- Job: the middle frame of a servo motor; it holds the wound stator, joins two end shields and sheds 110 W to still air at 40 °C.
- Datum: front joint face, on the axis; the rear joint face is 171 mm behind.
- Stator: 122 mm diameter, 112 mm long, front face 32 mm behind the datum, inserted from the rear. End turns measure 112 mm across and need 3 mm of air. Torque 36 N m; frame up to 110 °C.
- Both shields: spigot 126.9 × 6.5 mm with a 124 × 2 O-ring.
- M6 screws: front at (±62.5, ±37.5) and (±37.5, ±62.5); rear at (±62.5, ±37.5). They reach up to 13 mm in.
- 3 mm dowels, 6 mm deep: front (0, 67.2), rear (0, −67.2).
- M10 × 40 mounting bolts enter from behind the front shield, on a 165 mm circle at 45°.
- Rating plate 70 × 24 mm on one side.
- Room: 160 mm square. Coolant splash.
- 1,500 a year.

Heat decides the section. Fins bring the outline to about 0.9 m, against 0.57 m for a plain 142 mm square. Extruded 6063-T6 gives 2.8 mm fins without draft and is then sawn, bored, drilled and painted. A plain 29 mm strip on each side takes the rating plate and backs the dowels.

The bore stays at 119 mm in front of the stator, which leaves a shoulder for the stack and 3.5 mm round the end turns. Two lands at 121.9 mm centre the stack. Aluminium outgrows steel, so they let go near 92 °C. Between them the seat opens to 122.1 mm over 92 mm for heat-conducting epoxy, which carries the torque at 0.02 MPa. It must be cured at 150 °C, so that the housing shrinks on to it and still presses it at 110 °C; cured cold, it would be pulled open there.

Sockets of 127 mm take the spigots, with tapered lead-ins for the O-rings. The M6 threads are 15 mm deep. Four 28 mm pockets, 56 mm long, clear a 40 mm bolt with its 10 mm head and leave 4.2 mm of wall at the thinnest, beside the M6 threads.

The model, in CadQuery:

```python
"""Housing."""

import math
import cadquery as cq

SIDE = 142
HALF = SIDE / 2
FLANGE_T = 16
HOUSING_L = 171
CHAMFER = 0.5  # lead-ins and broken edges
BOLT_CIRCLE = 165
PITCH = {2.5: 0.45, 3: 0.5, 4: 0.7, 5: 0.8, 6: 1, 8: 1.25}
FRAME_SCREW_NEAR, FRAME_SCREW_FAR = 37.5, 62.5
SIDE_SCREWS = [(a * FRAME_SCREW_FAR, b * FRAME_SCREW_NEAR) for a, b in ((1, 1), (-1, 1), (-1, -1), (1, -1))]
FRAME_SCREWS = SIDE_SCREWS + [(y, x) for x, y in SIDE_SCREWS]
FRAME_THREAD = 15
DOWEL_D, DOWEL_L, DOWEL_R = 3, 10, 67.2  # clocks each end shield
FRONT_DOWEL, REAR_DOWEL = (0, DOWEL_R), (0, -DOWEL_R)
SOCKET_D, SOCKET_L = 127, 7.5
TUBE_D = 138
STRIP_W = 29
FIN_T, FIN_R, ROOT_R = 2.8, 1.1, 2
SIDE_FINS = (21, 31.5)
EDGE_FIN, EDGE_FIN_T = 41.5, 3.6
OVER_SCREW = 68  # floor of the groove that runs over a frame screw
CORNER_FIN, CORNER_FIN_TIP, CORNER_ROOT = 11, 82, 70  # one fin on the diagonal, and one to each side
RELIEF_D, RELIEF_L = 28, 56  # room for the mounting bolts
HOUSING_BORE = 119  # as extruded
STATOR_D = 122
STATOR_SEAT_D, GLUE_SEAT_D, SEAT_LAND = STATOR_D - 0.1, STATOR_D + 0.1, 10
SHEET = 0.5
SHEETS = 224
STACK = SHEET * SHEETS
STACK_FRONT = -48


def polar(radius, angle):
    return radius * math.cos(math.radians(angle)), radius * math.sin(math.radians(angle))


def circle_of(diameter, count, start=0):
    return [polar(diameter / 2, start + 360 * i / count) for i in range(count)]


def slope(length, angle):
    return length * math.tan(math.radians(angle))


BOLTS = circle_of(BOLT_CIRCLE, 4, 45)


def turned(points):
    """A round piece from the (radius, z) points of its half section."""
    return cq.Workplane("XZ").polyline(points).close().revolve(360, (0, 0, 0), (0, 1, 0))


def drill_depth(d, thread):
    return thread + 2 * PITCH[d]


def tapped_hole(d, thread):
    """A blind metric thread down from z = 0, with its core hole and the drill's point."""
    core, deep = (d - PITCH[d]) / 2, drill_depth(d, thread)
    return turned([(0, 0), (d / 2, 0), (d / 2, -thread), (core, -thread), (core, -deep), (0, -deep - slope(core, 20))])


def flat_hole(d, deep):
    return turned([(0, 0), (d / 2, 0), (d / 2, -deep), (0, -deep)])


def socket(face):
    """The bore that takes a spigot, down from the joint face, with a lead-in for the O-ring."""
    r = SOCKET_D / 2
    return [(r + slope(1, 30), face), (r, face - 1), (r, face - SOCKET_L)]


def housing_corners():
    """The extrusion's outline as (x, y, radius): one eighth, from a plain strip to the diagonal, mirrored and turned round."""
    root = lambda y: math.sqrt((TUBE_D / 2) ** 2 - y**2)
    diagonal = lambda out, aside: ((out + aside) / math.sqrt(2), (out - aside) / math.sqrt(2))
    (first, second), half = SIDE_FINS, FIN_T / 2
    edge, last = EDGE_FIN - EDGE_FIN_T / 2, EDGE_FIN + EDGE_FIN_T / 2
    eighth = []
    for a, b, floor, r in ((STRIP_W / 2, first - half, root, ROOT_R), (first + half, second - half, root, ROOT_R), (second + half, edge, lambda y: OVER_SCREW, FIN_R)):
        eighth += [(HALF, a, FIN_R), (floor(a), a, r), (floor(b), b, r), (HALF, b, FIN_R)]
    eighth += [(HALF, last, FIN_R), (last + (CORNER_FIN + half) * math.sqrt(2), last, ROOT_R)]
    for out, aside, r in ((CORNER_FIN_TIP, CORNER_FIN + half, FIN_R), (CORNER_FIN_TIP, CORNER_FIN - half, FIN_R), (CORNER_ROOT, CORNER_FIN - half, ROOT_R), (CORNER_ROOT, half, ROOT_R), (CORNER_FIN_TIP, half, FIN_R)):
        eighth.append((*diagonal(out, aside), r))
    quarter = eighth + [(y, x, r) for x, y, r in eighth[::-1]]
    return [(c * x - s * y, s * x + c * y, r) for c, s in ((1, 0), (0, 1), (-1, 0), (0, -1)) for x, y, r in quarter]


def housing_profile():
    corners = housing_corners()
    points = [c[:2] for c in corners]
    profile = cq.Sketch().polygon(points + points[:1])
    for radius in (ROOT_R, FIN_R):
        chosen = [(x, y) for x, y, r in corners if r == radius]
        profile = (
            profile.vertices()
            .filter(lambda v: any(math.dist((v.X, v.Y), p) < 1e-6 for p in chosen))
            .fillet(radius)
            .reset()
        )
    return profile.circle(HOUSING_BORE / 2, mode="s")


STATOR_SHOULDER = STACK_FRONT + FLANGE_T
STATOR_SEAT = [*socket(0), (STATOR_SEAT_D / 2 + CHAMFER, -SOCKET_L), (STATOR_SEAT_D / 2, -SOCKET_L - 2 * CHAMFER),
               (STATOR_SEAT_D / 2, -HOUSING_L - STATOR_SHOULDER), (HOUSING_BORE / 2, -HOUSING_L - STATOR_SHOULDER)]
GLUE_FROM, GLUE_TO = STATOR_SHOULDER - STACK + SEAT_LAND, STATOR_SHOULDER - SEAT_LAND
GLUE_SEAT = [(STATOR_SEAT_D / 2, GLUE_FROM), (GLUE_SEAT_D / 2, GLUE_FROM + CHAMFER), (GLUE_SEAT_D / 2, GLUE_TO - CHAMFER), (STATOR_SEAT_D / 2, GLUE_TO)]
DOWEL_DEPTH = DOWEL_L - 4

front = cq.Plane.XY()
rear = cq.Plane(origin=(0, 0, -HOUSING_L), xDir=(-1, 0, 0), normal=(0, 0, -1))


def at(plane, points, tool):
    """Copies of the tool at the points of an end face."""
    shape = tool.val()
    return cq.Workplane(plane).pushPoints(points).eachpoint(lambda loc: shape.moved(loc), True)


screw_hole = tapped_hole(6, FRAME_THREAD)
dowel_hole = flat_hole(DOWEL_D, DOWEL_DEPTH)

housing = (
    cq.Workplane("XY")
    .placeSketch(housing_profile())
    .extrude(-HOUSING_L)
    .cut(turned([(0, 0), *socket(0), (0, -SOCKET_L)]))
    .cut(at(rear, [(0, 0)], turned([(0, 0), *STATOR_SEAT, (0, STATOR_SEAT[-1][1])])))
    .cut(turned([(0, GLUE_FROM), *GLUE_SEAT, (0, GLUE_TO)]))
    .cut(cq.Workplane("XY").pushPoints(BOLTS).circle(RELIEF_D / 2).extrude(-RELIEF_L))
    .cut(at(front, FRAME_SCREWS, screw_hole))
    .cut(at(rear, SIDE_SCREWS, screw_hole))
    .cut(at(front, [FRONT_DOWEL], dowel_hole))
    .cut(at(rear, [REAR_DOWEL], dowel_hole))
)

result = housing
```
